This pin locks the far side of the bucket to the loader. A flat link, 6.35 mm thick and with a 12.7 mm end radius, pushes it in and draws it out by 59 mm through a 12 mm clevis pin.

Measure from the guide's inner mouth, along the pin's travel. The guide is 58 mm long with a 20.5 mm bore. Then come a 12.7 mm plate, a 45 mm gap and a second 12.7 mm plate, with 20.8 mm holes. The bucket's eye stands in the gap; it is 25.4 mm thick with a 22 mm hole. Drawn out, the pin must leave the gap free. Driven home, it must reach into the second plate. The link holds the middle of the clevis hole 102.1 mm before the mouth when the pin is drawn out, and 43.1 mm before it when the pin is home.

The eye loads it crosswise with 33 kN. It slides in grease, with dirt about. Yearly number: 200.

The load sits between two supports, so the pin bends. Each plate takes 16.5 kN. Its middle is 22.5 mm from the middle of its half of the eye, which gives some 370 N m. In a 19.8 mm shank that is about 490 MPa. Quenched and tempered 42CrMo4, which yields at about 750 MPa in this size, carries it; mild steel would not. Zinc plating keeps rust off.

The shank is 129 mm long, to pass the guide and reach into the second plate. Drawn back 59 mm, its tip is out of the gap.

The tip tapers to 14.8 mm over 4 mm, so it still finds an eye that sits 3.6 mm off.

The head is 31.75 mm in diameter, to leave two strong prongs beside an 8 mm slot for the link. The slot ends 22 mm beyond the clevis hole, clear of the link's rounded end. The pin is turned from bar, then milled and drilled.

The model, in CadQuery:

```python
"""Link lock pin.

The origin is the middle of the clevis hole, and Z runs toward the tip.
With the pin home, the guide's inner mouth is at Z = 43.1.
"""

import cadquery as cq

LOCK_D = 19.8
LOCK_L = 171
LOCK_HEAD = 31.75
LINK_FORK = 8
LOCK_ROOT = 22
LOCK_TAIL = 15
LOCK_SHOULDER = 42
LATCH_HOLE = 12.3

pin = (
    cq.Workplane("XZ")
    .polyline([
        (0, -LOCK_TAIL),
        (LOCK_HEAD / 2, -LOCK_TAIL),
        (LOCK_HEAD / 2, LOCK_SHOULDER),
        (LOCK_D / 2, LOCK_SHOULDER),
        (LOCK_D / 2, LOCK_L - 4),
        (LOCK_D / 2 - 2.5, LOCK_L),
        (0, LOCK_L),
    ])
    .close()
    .revolve(360, (0, 0, 0), (0, 1, 0))
)

fork = cq.Workplane("XY").box(LINK_FORK, LOCK_HEAD + 1, 2 * LOCK_ROOT)
latch_hole = cq.Workplane("YZ").circle(LATCH_HOLE / 2).extrude(LOCK_HEAD, both=True)

result = pin.cut(fork).cut(latch_hole)
```
